- One of two equal bearing blocks for the hinge of a gripper's folding plate. One also carries the rotary actuator, so the same part must serve at both ends.
- Datum: the hinge's axis, in the block's outer face; y up, z inward.
- Base plate: its upper face is at y = -20. M5 screws come up from below at x = ±15, 4 mm pins at x = ±6, all at z = 6.
- Bearing: a flanged bush, 12 outside, 10 inside, 9 long with its flange of 1, pressed in from the inner face.
- Actuator: flat on the outer face, with a centring collar of 12, 3 long, and M4 threads at x = ±15, y = 0. Its screws come from inside, and the hinge's beam turns 1.2 before the inner face. Torque 5 N m.
- A blow on the plate loads the bush with 610 N along x, or with 970 N upward.
- 3,000 a year.

Bush and actuator collar are both 12 across, so one reamed bore straight through takes the bush from inside and the collar from outside, and keeps them in line. The block is 12 thick: 8 for the bush, 3 for the collar and 1 between them. Used at the other end, the actuator's holes simply stay empty.

The beam turns close to the inner face, so the M4 heads are sunk 4.2 deep. The actuator's 5 N m loads those screws with 5 / 0.03 = 167 N.

The foot is 44 long. The upward blow pulls at each M5 screw with 970 / 2 = 485 N. The sideways one tips the block with 610 x 20 = 12.2 N m, about 320 N at the far screw. Both are little for that size. The pins, 5 deep in the foot, set the axis so that both bushes line up.

Above the axis the block rises 16 and ends in corners of radius 8. It is milled from 6061-T6 with outline and bore in one set-up, then drilled in a jig and anodised.

CAD program (CadQuery, mm):

```python
"""Hinge block."""

import math
import cadquery as cq

PITCH = {3: 0.5, 4: 0.7, 5: 0.8, 6: 1, 8: 1.25, 10: 1.5}
CLEARANCE = {3: 3.4, 4: 4.5, 5: 5.5, 6: 6.6, 8: 9}
COUNTERBORE = {3: 6, 4: 7.5, 5: 9, 6: 11, 8: 14}
HINGE_RISE = 20
BLOCK_T, BLOCK_WIDTH, BLOCK_HEIGHT, BLOCK_CORNER, BLOCK_SCREWS = 12, 44, 36, 8, 15
BLOCK_DOWELS = 6
BUSH_D = 12


def blind_hole(steps, point=140):
    """The solid that a drilled hole takes out, along +y from the origin: (diameter, depth) steps and the drill's point."""
    corners, top = [(0, 0)], 0
    for d, depth in steps:
        corners += [(d / 2, top), (d / 2, depth)]
        top = depth
    corners.append((0, top + steps[-1][0] / 2 / math.tan(math.radians(point / 2))))
    return cq.Workplane("XY").polyline(corners).close().revolve(360, (0, 0), (0, 1))


def tapped_blind(screw, thread):
    """A tapped hole is the screw's size across for the thread's length, and the core size below."""
    return blind_hole([(screw, thread), (screw - PITCH[screw], thread + math.ceil(3 * PITCH[screw]))])


# The block's origin is on the hinge's axis, in its outer face.
block = (
    cq.Workplane("XY")
    .center(0, BLOCK_HEIGHT / 2 - HINGE_RISE)
    .rect(BLOCK_WIDTH, BLOCK_HEIGHT)
    .extrude(BLOCK_T)
    .edges("|Z")
    .edges(">Y")
    .fillet(BLOCK_CORNER)
)

block = (
    block.faces(">Z")
    .workplane(origin=(0, 0, BLOCK_T))
    .hole(BUSH_D)
    .pushPoints([(-BLOCK_SCREWS, 0), (BLOCK_SCREWS, 0)])
    .cboreHole(CLEARANCE[4], COUNTERBORE[4], 4.2)
)

screw_hole = tapped_blind(5, 10)
dowel_hole = blind_hole([(4, 7)])
for side in (-1, 1):
    block = block.cut(screw_hole.translate((side * BLOCK_SCREWS, -HINGE_RISE, BLOCK_T / 2)))
    block = block.cut(dowel_hole.translate((side * BLOCK_DOWELS, -HINGE_RISE, BLOCK_T / 2)))

result = block
```
